At each end of its stroke a loaded carriage runs into a buffer, and this part holds the buffer on the beam. Datum: the beam's top face, midway between two M10 threads that lie 30 mm apart along the travel. An 8 mm hardened m6 dowel stands up 10 mm at the datum; it is only a push fit in the beam, so this part must hold it. The buffer is 30 mm in diameter on a 28 mm steel plate, held by one M6 screw that enters 7 mm; its axis runs along the travel, 26 mm above the beam. The buffer's seat is 30 mm from the datum. Expect a peak of 10 kN on that axis. The beam's wall under the part is 10 mm thick. It works indoors. 400 a year, two to a module.

The blow acts 26 mm above the beam and tries to tip the block: 10 kN × 26 mm = 260 N m. With a base 60 long, the screw nearer the buffer sits 45 mm from the tipping edge and takes about 5.2 kN, easy for an M10. The dowel takes the shear, in a reamed hole 10 deep underneath.

A section 30 wide and 42 high backs nearly the whole buffer, whose top edge reaches 41. The screw heads are sunk 11 mm.

The buffer's M6 hole runs into the nearer screw's clearance hole. That leaves 9.5 mm of thread for the 7 mm needed, and the tap has a way out. The block is milled from S235 flat bar, with 2 mm corners.

CAD program (build123d, mm):

```python
"""Stop block. The buffer sits on its +Y end."""

from build123d import *

CLEARANCE_D = {3: 3.4, 5: 5.5, 6: 6.6, 8: 9, 10: 11}
COUNTERBORE_D = {5: 10, 6: 11, 8: 14, 10: 18}
COUNTERBORE_DEPTH = {5: 6, 6: 7, 8: 9, 10: 11}
EDGE_BREAK = 0.5
PIN_TIGHT = 0.02  # holes that hold an m6 dowel are reamed so much under size
STOP_W = 30
STOP_L = 60
STOP_H = 42
STOP_CORNER = 2
STOP_M, STOP_PITCH = 10, 30
STOP_SINK = COUNTERBORE_DEPTH[STOP_M]
SHEAR_PIN_D = 8
SHEAR_PIN_L = 20
SHEAR_PIN_SUNK = SHEAR_PIN_L / 2
BUFFER_Z = 26
BUFFER_M = 6


def row(middle, pitch, count):
    return [middle + pitch * (k - (count - 1) / 2) for k in range(count)]


def grid(xs, ys):
    return [(x, y) for x in xs for y in ys]


STOP_HOLES = grid([0], row(0, STOP_PITCH, 2))


def at_height(points, z):
    return [(x, y, z) for x, y in points]


def stop_outline():
    with BuildSketch() as outline:
        RectangleRounded(STOP_W, STOP_L, STOP_CORNER)
    return outline.sketch


with BuildPart() as block:
    extrude(stop_outline(), STOP_H)
    chamfer(block.edges().group_by(Axis.Z)[-1], 2 * EDGE_BREAK)
    with Locations(at_height(STOP_HOLES, STOP_H)):
        CounterBoreHole(CLEARANCE_D[STOP_M] / 2, COUNTERBORE_D[STOP_M] / 2, STOP_SINK)
    with Locations(Plane.XZ.offset(-STOP_L / 2)):
        with Locations((0, BUFFER_Z)):
            Hole(BUFFER_M / 2, (STOP_L - STOP_PITCH) / 2)
    Hole((SHEAR_PIN_D - PIN_TIGHT) / 2, SHEAR_PIN_SUNK)

result = block.part
```
